In a spring-applied motor brake, this piece is pushed against a friction disc by springs and pulled back by an electromagnet. It moves 0.2 mm and must not turn. Dimensions are from the shaft axis.

- Magnet face: inner pole 13 to 25 mm in diameter, outer pole 37 to 48.5 mm.
- Six springs of 20 N press on it at 21.4 mm radius, every 60 degrees from 0.
- The disc is 3.5 mm thick and bears between diameters of 33 and 38.8 mm.
- Three spacers, 4.2 mm in diameter, stand at 21.8 mm radius, at 30, 150 and 270 degrees. They hold a fixed plate 6.6 mm from the magnet, with disc and armature in between.
- Two 0.9 mm wires pass side by side at 21.6 mm radius, at 90 degrees, 1.2 mm apart.
- The shaft is 12 mm thick.
- The disc can drag on it with 0.97 N m.

Yearly need: 10,000.

It has to carry flux and lie flat across a 0.2 mm gap, so it is low-carbon DC01, stamped and then ground on both faces.

The spacers leave 6.6 - 3.5 - 0.2 = 2.9 mm of thickness. Balancing 120 N of springs takes about 0.26 mWb through the poles. At the inner pole's edge that flux crosses π x 25 x 2.9 = 228 mm², which is 1.1 T, so the steel isn't saturated at release.

The outside matches the magnet's 48.5 mm. Three notches, 4.5 mm wide, slide on the spacers and stop the armature from turning; 0.97 N m puts 44 N on a spacer if only one touches. The notches end 19.55 mm from the axis, just outside the disc's rim, so the friction face stays whole. A fourth notch, 4 mm wide, passes the wires. The 13.5 mm bore clears the shaft.

CAD program (CadQuery, mm):

```python
"""Brake armature."""

import math
import cadquery as cq

BRAKE_D = 48.5
SPACER_R = 21.8
BRAKE_ANGLES = (30, 150, 270)
BRAKE_LEAD_AT, BRAKE_LEAD_ANGLE, BRAKE_LEAD_SLOT = (21.6, 0.6), 90, 4
ARMATURE_T = 2.9
ARMATURE_BORE = 13.5
SPACER_D, SPACER_PLAY = 4.2, 0.3


def rim_notches(r, angles, width):
    """Notches from a circle out through the rim."""
    return (
        cq.Workplane("XY")
        .polarArray(1.5 * r, angles[0], 360, len(angles))
        .slot2D(r + width, width)
        .extrude(ARMATURE_T)
    )


def at_rim(edge):
    c = edge.Center()
    return math.hypot(c.x, c.y) > BRAKE_D / 2 - 0.01 and abs(c.y) > 0.01


armature = (
    cq.Workplane("XY")
    .circle(BRAKE_D / 2)
    .circle(ARMATURE_BORE / 2)
    .extrude(ARMATURE_T)
    .cut(rim_notches(SPACER_R, BRAKE_ANGLES, SPACER_D + SPACER_PLAY))
    .cut(rim_notches(BRAKE_LEAD_AT[0], [BRAKE_LEAD_ANGLE], BRAKE_LEAD_SLOT))
    .edges("|Z")
    .filter(at_rim)
    .fillet(1.2)
)

result = armature
```
